We need the upright plate that joins both forks of a 1,400 kg stacker to the members that run in its mast. Datum: truck centre line and floor, forks lowered.

- Two forks, 180 wide, from 22 to 90 high, centred 190 either side, pass through it and are welded on both faces. Each brings 6.9 kN, centred 600 mm out: 4.1 kN·m.
- The forks are channels, open below. Lowered, they stand over the truck's fixed legs, 133 wide and up to 77 high, which run through the plate's plane and must stay clear of it.
- Two upright cheeks, 20 thick, outer faces 173 either side, are welded behind it from 118 to 690 high.
- So are two chain lugs, 25 thick, at 240, 54 to 153 either side.
- An M12 × 1 sensor looks out at the centre, 124 high.
- Behind it: a splitter box on two M5 screws, ±35 across at 240; a cable clamp on two M6 screws, 54 and 98 to the right at 285.
- A safety switch on the mast, 40 square, looks at its back from 15 behind, 298 to the right and 310 high. It must see steel there until the forks have risen 290.

It must be under 690 wide, to go down between two ears of the truck's floor plate. The load leans on it. Keep it light. 300 a year, indoors.

The critical place is the strip between the forks' tops at 90 mm and the cheeks' lower ends at 118. There the plate alone carries each fork's moment. Over the fork's width, 180 × 35² / 6 = 36,750 mm³, so 4.1 kN·m gives 112 MPa. That is why it is 35 mm of S355.

At this thickness it is plasma-cut, then drilled, tapped and welded. Each fork sits in a notch of its own width, open at the bottom, and is dressed to fit before welding. Each cheek stands 27 mm from its fork's middle, so little of the load has to travel sideways.

Higher up the cheeks help, and steel can go. A window of 230 × 320 mm and two upright slots of 70 × 320 save about 32 kg. They start at 330 mm, well above the forks.

The plate is 650 mm wide and ends at 715, above the cheeks, which gives the load a broad back.

The part in CadQuery (millimetres):

```python
"""Carriage plate. Each fork is dressed into its notch before it is welded."""

import cadquery as cq

SIDES = (-1, 1)
FORK_X = 190
LEG_Z = 22
FORK_W = 180
FORK_TOP = 90
FORK_LOW = LEG_Z
CARRIAGE_W, CARRIAGE_TOP, CARRIAGE_T = 650, 715, 35
CARRIAGE_WINDOW, CARRIAGE_SLOT = (230, 320, 490), 70  # width, height and centre height; width of the side windows
PALLET_EYE_Z = 124  # faces the deck of an EN 13698-1 pallet: 100 to 144 on the floor, 90 to 134 on the forks
SPLITTER_Z, SPLITTER_PITCH = 240, 70
CORD_CLAMP_AT = (76, 285)  # holds the carriage's cable
RAIL_W = 60
RAIL_GAP = 6
OUTER_X = 305
INNER_X = OUTER_X - RAIL_W - RAIL_GAP
CHEEK_X = INNER_X - RAIL_W - RAIL_GAP
HOSE_CLAMP_PITCH = 44


def pair(place):
    return [(s * place[0], *place[1:]) for s in SIDES]


CORD_SCREWS = [(CORD_CLAMP_AT[0] + s * HOSE_CLAMP_PITCH / 2, CORD_CLAMP_AT[1]) for s in SIDES]

window = (
    cq.Workplane("XZ")
    .moveTo(0, CARRIAGE_WINDOW[2])
    .rect(*CARRIAGE_WINDOW[:2])
    .extrude(CARRIAGE_T)
    .edges("|Y")
    .fillet(30)
)

plate = (
    cq.Workplane("XZ")
    .moveTo(0, (FORK_LOW + CARRIAGE_TOP) / 2)
    .rect(CARRIAGE_W, CARRIAGE_TOP - FORK_LOW)
    .extrude(CARRIAGE_T)
    .faces("<Z").edges("|Y").fillet(15)
    .faces(">Z").edges("|Y").fillet(20)
    .pushPoints(pair((FORK_X, (FORK_LOW + FORK_TOP) / 2)))
    .rect(FORK_W, FORK_TOP - FORK_LOW)
    .cutBlind(CARRIAGE_T)
    .cut(window)
    .pushPoints(pair(((CHEEK_X + CARRIAGE_W / 2) / 2, CARRIAGE_WINDOW[2])))
    .slot2D(CARRIAGE_WINDOW[1], CARRIAGE_SLOT, 90)
    .cutBlind(CARRIAGE_T)
    .pushPoints([(0, PALLET_EYE_Z)])
    .circle(12 / 2)
    .cutBlind(CARRIAGE_T)
    .pushPoints(pair((SPLITTER_PITCH / 2, SPLITTER_Z)))
    .circle(5 / 2)
    .cutBlind(CARRIAGE_T)
    .pushPoints(CORD_SCREWS)
    .circle(6 / 2)
    .cutBlind(CARRIAGE_T)
)

result = plate
```
